Design the lower shank link of a walking exoskeleton, one shape for both legs, 100 a year. It sets the shank's length and carries the ankle.

Datum is the knee axis at the nominal length, x down, z = 0 on the outer face of the upper bar. That bar is 40 wide and 10 thick, leans inward 4° from x 148 and ends 141 further on, with corners of 7 mm radius. It has M6 threads 92 and 132 past the lean. The therapist must be able to set the shank from 30 shorter to 50 longer, in steps of 10.

At x 415 the ankle housing sits on your outer face, upright again, at z −18.3. It needs a pressed 12 mm pin on the ankle axis, a 6 mm dowel 36 above it, and M5 screws from the leg side 22.5 above it, y ±6. A calf band needs M4 threads at x 328 and 356. The foot carries 1,000 N, 55 mm inboard of that outer face.

One slight bend and flat seats call for plate: 10 mm 7075-T6, laser-cut, bent at 60 mm inner radius, grooved on the mill and painted.

The link is 52 mm wide. A groove 40.2 wide and 4 deep takes the bar and keeps it from turning, so the two M6 screws only hold the length and clamp the links together against bending. Thirteen 6.6 mm holes at 10 mm pitch give every length from −30 to +50. The groove ends 172 past the lean, because the bar's end reaches 171 at the shortest setting.

The grooved stretch is the weak one. The load acts about 55 mm inboard of it, so it bends with 55 N m. A 6 mm floor with a hole and two side ribs has a modulus of about 300 mm³, which gives about 180 MPa.

Below the bend the link ends in a disc of 31 mm radius round the pin. The ankle screws are countersunk, so nothing stands out toward the wearer's ankle. The outline is symmetric, so one part serves both legs.

CAD program (build123d, mm):

```python
"""Shank slide."""

import math
from build123d import *

def sin(degrees):
    return math.sin(math.radians(degrees))


def cos(degrees):
    return math.cos(math.radians(degrees))


def tan(degrees):
    return math.tan(math.radians(degrees))


SHANK = 415
CLEARANCE = {3: 3.4, 4: 4.5, 5: 5.5, 6: 6.6}
COUNTERSINK = 2.24  # head of ISO 10642, in diameters
PRESS = {4: 3.98, 5: 4.98, 6: 5.98, 8: 7.97, 12: 11.97}
PLATE, PLATE_BEND = 10, 60  # thickness, inner radius of the bends
KINK, LEAN = 148, 4  # from here the link leans toward the leg
BAR_W = 40
SLIDE_W, SLIDE_START, SLIDE_KINK, SLIDE_CORNER = 52, 33, 324, 5
GROOVE, GROOVE_PLAY, GROOVE_END, GROOVE_CORNER = 4, 0.2, 172, 6.5  # guides the bar
LOCK_SCREWS, LENGTH_STEP, LENGTH_RANGE = (92, 132), 10, (-30, 50)  # shank 385 to 465, for wearers of 160 to 190 cm
DISC_BLEND = 12
SLIDE_FACE = -(SLIDE_KINK - KINK) * tan(LEAN) - (PLATE - GROOVE) / cos(LEAN)
SLOPE = Pos(KINK, 0, 0) * Rot(0, LEAN, 0)
CASE_DOWEL = 6
ANKLE_R = 31
ANKLE_SCREWS = [(-22.5, 6), (-22.5, -6)]
ANKLE_DOWEL = (-36, 0)
ANKLE_PIN = (12, 28)
STRAP_SCREW_PITCH = 28
CALF_AT = 342
DOWN = (Align.CENTER, Align.CENTER, Align.MAX)
FLIP = Rot(180, 0, 0)


def on(points, z=0, frame=Location(), under=False):
    """Places at these points, at one height; under turns them to look down."""
    return [frame * Pos(x, y, z) * (FLIP if under else Location()) for x, y in points]


def hole(d, depth):
    Cylinder(d / 2, depth, align=DOWN, mode=Mode.SUBTRACT)


def countersunk(size, depth):
    hole(CLEARANCE[size], depth)
    Cone(size / 2, COUNTERSINK * size / 2, (COUNTERSINK - 1) * size / 2, align=DOWN, mode=Mode.SUBTRACT)


def nearest(shapes, *points):
    return [shapes.sort_by_distance(Vector(*p))[0] for p in points]


def route(corners):
    """The straights and arcs of a centre line through corners (x, y, radius), each as (start, heading, length, turn)."""
    points = [Vector(c[0], c[1]) for c in corners]
    headings = [math.degrees(math.atan2((b - a).Y, (b - a).X)) for a, b in zip(points, points[1:])]
    turns = [(b - a + 180) % 360 - 180 for a, b in zip(headings, headings[1:])]
    backs = [0, *[c[2] * tan(abs(t) / 2) for c, t in zip(corners[1:], turns)], 0]
    runs = []
    for k, heading in enumerate(headings):
        way = Vector(cos(heading), sin(heading))
        runs.append((points[k] + way * backs[k], heading, (points[k + 1] - points[k]).length - backs[k] - backs[k + 1], 0))
        if k < len(turns):
            runs.append((points[k + 1] - way * backs[k + 1], heading, corners[k + 1][2] * math.radians(abs(turns[k])), turns[k]))
    return runs


def along(run, share, left=0):
    """The point at a share of a run, so far to its left."""
    start, heading, length, turn = run
    chord = 2 * length / math.radians(turn) * sin(turn * share / 2) if turn else length * share
    half, end = heading + turn * share / 2, heading + turn * share
    return start + Vector(cos(half), sin(half)) * chord + Vector(-sin(end), cos(end)) * left


def band(corners, thickness, width, plane=Plane.XY):
    """A strip of even width, bent along a centre line."""
    runs = route(corners)
    with BuildPart() as strip:
        with BuildSketch(plane):
            with BuildLine():
                for left in (thickness / 2, -thickness / 2):
                    for run in runs:
                        ThreePointArc(*[along(run, s, left) for s in (0, 0.5, 1)]) if run[3] else Line(along(run, 0, left), along(run, 1, left))
                for run, share in ((runs[0], 0), (runs[-1], 1)):
                    Line(along(run, share, thickness / 2), along(run, share, -thickness / 2))
            make_face()
        extrude(amount=width / 2, both=True)
    return strip.part


def on_slope(x, z):
    point = (SLOPE * Pos(x, 0, z)).position
    return point.X, point.Z


LENGTH_ROW = [(x, 0) for x in range(LOCK_SCREWS[0] - LENGTH_RANGE[1], LOCK_SCREWS[1] - LENGTH_RANGE[0] + 1, LENGTH_STEP)]
SLIDE_BACK = GROOVE - 2 * PLATE  # on the leaning part


def slide_line(length):
    return [on_slope(SLIDE_START, SLIDE_BACK + PLATE / 2), (SLIDE_KINK - PLATE / 2 * tan(LEAN / 2), SLIDE_FACE - PLATE / 2, PLATE_BEND + PLATE / 2), (length, SLIDE_FACE - PLATE / 2)]


def strap_screws(middle):
    return [(middle + side * STRAP_SCREW_PITCH / 2, 0) for side in (1, -1)]


def end_edges(part, x, z, half):
    return nearest(part.edges(), (x, half, z), (x, -half, z))


def slide_blank(length, radius):
    start, neck = length - radius - DISC_BLEND, length - math.sqrt(radius**2 - (SLIDE_W / 2) ** 2)
    line = slide_line(start)
    with BuildPart() as slide:
        add(band(line, PLATE, SLIDE_W, Plane.XZ))
        fillet(end_edges(slide, *line[0], SLIDE_W / 2), SLIDE_CORNER)
        with BuildSketch(Plane.XY.offset(SLIDE_FACE)) as disc:
            with Locations((length, 0)):
                Circle(radius)
                Rectangle(length - start, SLIDE_W, align=(Align.MAX, Align.CENTER))
            fillet(nearest(disc.vertices(), (neck, SLIDE_W / 2), (neck, -SLIDE_W / 2)), DISC_BLEND)
        extrude(amount=-PLATE)
    return slide.part


def groove_floor():
    with BuildSketch(Plane(SLOPE * Pos(GROOVE_END / 2, 0, -PLATE))) as groove:
        RectangleRounded(GROOVE_END, BAR_W + GROOVE_PLAY, GROOVE_CORNER)
    return groove.sketch


def slide_features(strap_at):
    """The groove for the bar, the row of length holes, and the threads for the calf band."""
    extrude(groove_floor(), amount=PLATE, mode=Mode.SUBTRACT)
    with Locations(*on(LENGTH_ROW, -PLATE, SLOPE)):
        hole(CLEARANCE[6], PLATE)
    with Locations(*on(strap_screws(strap_at), SLIDE_FACE)):
        hole(4, PLATE)


ANKLE_FACE = Pos(SHANK, 0, SLIDE_FACE)

with BuildPart() as slide:
    add(slide_blank(SHANK, ANKLE_R))
    slide_features(CALF_AT)
    with Locations(*on(ANKLE_SCREWS, -PLATE, ANKLE_FACE, under=True)):
        countersunk(5, PLATE)
    with Locations(*on([ANKLE_DOWEL], 0, ANKLE_FACE)):
        hole(PRESS[CASE_DOWEL], PLATE)
    with Locations(ANKLE_FACE):
        hole(PRESS[ANKLE_PIN[0]], PLATE)

result = slide.part
```
